Design the piece that holds a small camera behind a window in the front wall of an outdoor station.

- Datum: the window's axis, and the inner face of its pane.
- The pane is 148 x 32 x 1 mm film with holes of 3.3 at x ±65. It is glued to the 2 mm wall, which has the same holes, and must stay tight to it all round the window to keep rain out. The window is a hexagon, 33 mm wide across its corners and 28.6 mm high, with its edges broken by 0.3 mm on both faces of the wall.
- Camera: 33 wide, 27 high. Its lens starts 1 mm behind the pane and its back is 24 mm behind it. The back has two M2 threads at x ±8, 4 deep, and a lead in the middle.
- The wall's top flange is 19 mm above the axis.
- Load: the 25 g camera and the clamping of the pane. Damp air, summer heat.
- 60 a year.

One piece should clamp the pane and box in the camera, and at 60 a year no mould pays for that. I print it in PA12, which takes thread-forming screws.

The base is a 3 mm plate with the pane's own outline, 148 x 32 mm, so it backs the film right to its edge. Its two screws are 48.5 mm beyond the window's corners, too far to press the film tight there, so it is the glue that keeps the rain out. Above and below the window the glue has only 1.4 mm of flat wall, and must cover all of it without a gap. The plate ends 3 mm under the flange. Bosses 8 mm across and 9 mm high stand at x ±65 with 2.3 mm pilot holes. A 9.5 mm screw loses 3 mm in wall and pane and still has 6.5 mm of nylon to hold.

In the middle is a box 40 x 32 mm, open toward the window. Its cavity of 34 x 28 mm leaves the camera 0.5 mm a side. The cavity is 24 mm deep, so the camera's back meets the 3 mm rear wall, where two 2.4 mm holes take its screws and a 7 mm hole its lead.

CAD program (CadQuery, mm):

```python
"""Camera holder."""

import cadquery as cq

SIDES = (-1, 1)
STANDING = (True, True, False)

CLEAR = {2: 2.4, 3: 3.4, 4: 4.5, 5: 5.5, 8: 8.4}  # clearance holes
PILOT = {2.2: 1.7, 2.9: 2.3, 3.5: 2.8}  # for thread-forming screws in nylon
PORT_SCREW_X = 65
PANE = (2 * PORT_SCREW_X + 18, 32)
CAMERA_DEEP, HOLDER_T, CAMERA_HOLES = 24, 3, (-8, 8)

PORT_SCREWS = [(s * PORT_SCREW_X, 0) for s in SIDES]
CAMERA_SCREWS = [(x, 0) for x in CAMERA_HOLES]

plate = cq.Workplane("XY").box(*PANE, HOLDER_T, centered=STANDING).edges("|Z").fillet(6)
posts = cq.Workplane("XY").pushPoints(PORT_SCREWS).circle(4).extrude(9)
housing = (
    cq.Workplane("XY")
    .box(40, 32, CAMERA_DEEP + HOLDER_T, centered=STANDING)
    .edges("|Z")
    .fillet(3)
)
pocket = cq.Workplane("XY").box(34, 28, CAMERA_DEEP, centered=STANDING).edges("|Z").fillet(2)

holder = (
    plate.union(posts)
    .union(housing)
    .cut(pocket)
    .faces(">Z")
    .workplane(origin=(0, 0, 0))
    .pushPoints(PORT_SCREWS)
    .hole(PILOT[2.9])
    .pushPoints(CAMERA_SCREWS)
    .hole(CLEAR[2])
    .pushPoints([(0, 0)])
    .hole(7)  # lead
)

result = holder
```
